Please design the rear closure of our ROV's electronics canister. It seals the hull at 5 m (0.05 MPa), comes off by hand, and should let us see inside. Datum: centre of its inner face, x across, y up.

- Canister flange: 200 mm square, corners R8. A ring gasket, 152 to 168 mm across, stands 0.6 mm proud. M5 studs at (±38.1, ±90.4) and (±90.4, ±38.1) reach at least 22 mm past the flange; washer and wing nut take 7.5 mm.
- Two hose glands at (±28, 0): M25 shanks 21 mm long, 36 mm hexagon heads outside, 5 mm nuts inside. Each seals with a 29 x 1.5 O-ring under its head, which is flat.
- Vacuum port at (0, 50): M10 shank, own O-ring.
- Four posts at (±55, ±25), with M3 studs 6 mm long, carry the 1.8 kg electronics tray from the inner face.

We need one a year.

The cap has to be a window, a pressure plate and a bulkhead at once. I rout it from 12.7 mm clear polycarbonate, which is tough enough for tapped threads. As a plate on an 80 mm radius it sees 1.27 x 0.05 x (80/12.7)² = 2.5 MPa; three times that at the holes is still low. With washer and wing nut it takes 20.2 mm of the studs' 22.

The outline follows the flange, with 5.5 mm stud holes. The gland heads are flat, so their O-ring grooves go into the outer face: 2.2 mm wide and 1.15 mm deep, which squeezes the 1.5 mm cord by 23%. The 25.2 mm gland holes and the 10.2 mm port hole go straight through.

The post holes must not leak. They are blind, tapped M3 for 7.5 mm and drilled 9 mm, and leave 3.7 mm of solid plate.

CAD program (CadQuery, mm):

```python
"""Rear cap."""

import cadquery as cq

SIDES = (-1, 1)
leg = 25.4
pitch = 25.4  # index holes
gauge = 16  # from an angle's heel to its row of holes
stud_hole = 5.5
weld_room = 6  # between a welded tube and the edge of the rail that its flange is screwed to: a 4 mm fillet and 2 to spare
past_weld = weld_room + leg - gauge  # from the tube to the rail's row of holes
canister_d = 150
flange_side = 200
flange_corner = 8
stud_far = canister_d / 2 + past_weld
stud_near = 1.5 * pitch
stud_pattern = [(a * u, b * v) for u, v in ((stud_near, stud_far), (stud_far, stud_near)) for a in SIDES for b in SIDES]
cap_t = 12.7
port_z = 50
port_hole = 10.2
small_cord, small_groove_w, small_groove_depth = 1.5, 2.2, 1.15
gland_y = 28
gland_hole = 25.2
gland_ring = 29
post_tap = 7.5
post_drill = 9
post_holes = [(a * 55, b * 25) for a in SIDES for b in SIDES]
gland_holes = [(s * gland_y, 0) for s in SIDES]

cap = (
    cq.Workplane("XY")
    .rect(flange_side, flange_side)
    .extrude(cap_t)
    .edges("|Z")
    .fillet(flange_corner)
    .pushPoints(stud_pattern)
    .circle(stud_hole / 2)
    .cutBlind(cap_t)
    .pushPoints(gland_holes)
    .circle(gland_hole / 2)
    .cutBlind(cap_t)
    .pushPoints([(0, port_z)])
    .circle(port_hole / 2)
    .cutBlind(cap_t)
)
cap = (
    cap.copyWorkplane(cq.Workplane("XY", origin=(0, 0, cap_t)))
    .pushPoints(gland_holes)
    .circle((gland_ring + small_cord + small_groove_w) / 2)
    .circle((gland_ring + small_cord - small_groove_w) / 2)
    .cutBlind(-small_groove_depth)
)
cap = (
    cap.copyWorkplane(cq.Workplane("XY"))
    .pushPoints(post_holes)
    .circle(3 / 2)
    .cutBlind(post_tap)  # blind M3 for the tray posts
    .pushPoints(post_holes)
    .circle(2.5 / 2)
    .cutBlind(post_drill)
)

result = cap
```
